Under a cleaning robot's steel deck hangs a fan's air box, and its rim has to be sealed against the deck at a suction of up to 23.5 kPa, on 3,000 robots a year. The rim is 116 x 177 mm outside with 8 mm corners and 2.5 mm thick, and spacers at the screws hold it 2 mm below the deck. Measured from the rim's outer face, the spacers come as close as 4.5 mm outside, a pipe through the deck 4 mm, and a lift motor 32 mm wide, screwed flat against the deck, 2 mm at one end; inside, a swinging felt pad comes within 4 mm at that same end. The air may be damp and dusty, and the box comes off for service.

The spacers set the gap, so the seal only has to fill it and push back a little. Soft foam 3 mm thick, squeezed by a third to 2 mm, does that and takes up unevenness of rim and deck. It is cut on a steel-rule die.

The ring is 5 mm wide, twice the rim, so a box that sits slightly off still seals. The extra width lies mostly outside, 2 mm past the rim, which leaves 2.5 mm to the spacers and 2 mm to the pipe, but would leave nothing to the lift motor: foam cut or glued slightly wide would get under the motor and keep it off the deck. At that end the ring is therefore only 4 mm wide, with its outer edge at y = 198 in the program; it still reaches 1 mm past the rim and clears the motor by 1 mm. Inside it overhangs by only 0.5 mm and stays 1 mm clear of the felt pad.

Suction draws the ring inward with 0.0235 N/mm² x 2 mm, about 0.05 N per millimetre of length. Glued to the deck it holds easily, and it stays in place when the box is taken down.

The part in build123d (millimetres):

```python
"""Air box gasket."""

import math
from build123d import *

AIR_BOX = (-70, 46, 20, 197)
AIR_BOX_WALL = 2.5
GASKET_T = 3


def point(axis, u, v, w):
    """(u, v) are (y, z) across X, (x, z) across Y and (x, y) across Z; w lies along the axis."""
    return Vector({"X": (w, u, v), "Y": (u, w, v), "Z": (u, v, w)}[axis])


def outline(axis, corners, w=0):
    """A closed wire through (u, v) or (u, v, radius)."""
    spots, runs, edges = [point(axis, *c[:2], w) for c in corners], [], []
    for k, (p, c) in enumerate(zip(spots, corners)):
        r = c[2] if len(c) > 2 else 0
        a, b = (spots[k - 1] - p).normalized(), (spots[(k + 1) % len(spots)] - p).normalized()
        half = math.radians(a.get_angle(b)) / 2
        runs.append((p + a * (r / math.tan(half)), p + (a + b).normalized() * (r / math.sin(half) - r), p + b * (r / math.tan(half))) if r else (p,))
    for run, following in zip(runs, runs[1:] + runs[:1]):
        if len(run) > 1:
            edges.append(Edge.make_three_point_arc(*run))
        if (run[-1] - following[0]).length > 1e-6:
            edges.append(Edge.make_line(run[-1], following[0]))
    return Wire(edges)


def oblong(u0, u1, v0, v1, r=0):
    return [(u0, v0, r), (u1, v0, r), (u1, v1, r), (u0, v1, r)]


def prism(axis, corners, start, end, draft=0):
    """The outline lies at start; with draft it narrows toward end."""
    face, way = Face(outline(axis, corners, start)), point(axis, 0, 0, end - start)
    if not draft:
        return Solid.extrude(face, way)
    return Solid.extrude_taper(face if face.normal_at().dot(way) > 0 else -face, way, draft)


def cut(*tools):
    add(list(tools), mode=Mode.SUBTRACT)


def air_box_plan(inset=0):
    x0, x1, y0, y1 = AIR_BOX
    return oblong(x0 + inset, x1 - inset, y0 + inset, y1 - inset, 8 - inset)


def gasket_ring(outside, inside, thick=GASKET_T):
    with BuildPart() as gasket:
        add(prism("Z", outside, 0, -thick))
        cut(prism("Z", inside, 0, -thick))
    return gasket.part


GASKET_END = AIR_BOX[3] + 1  # the lift motor begins 2 past the rim
AIR_BOX_GASKET = ([(x, min(y, GASKET_END), r) for x, y, r in air_box_plan(-2)], air_box_plan(AIR_BOX_WALL + 0.5))

result = gasket_ring(*AIR_BOX_GASKET)
```
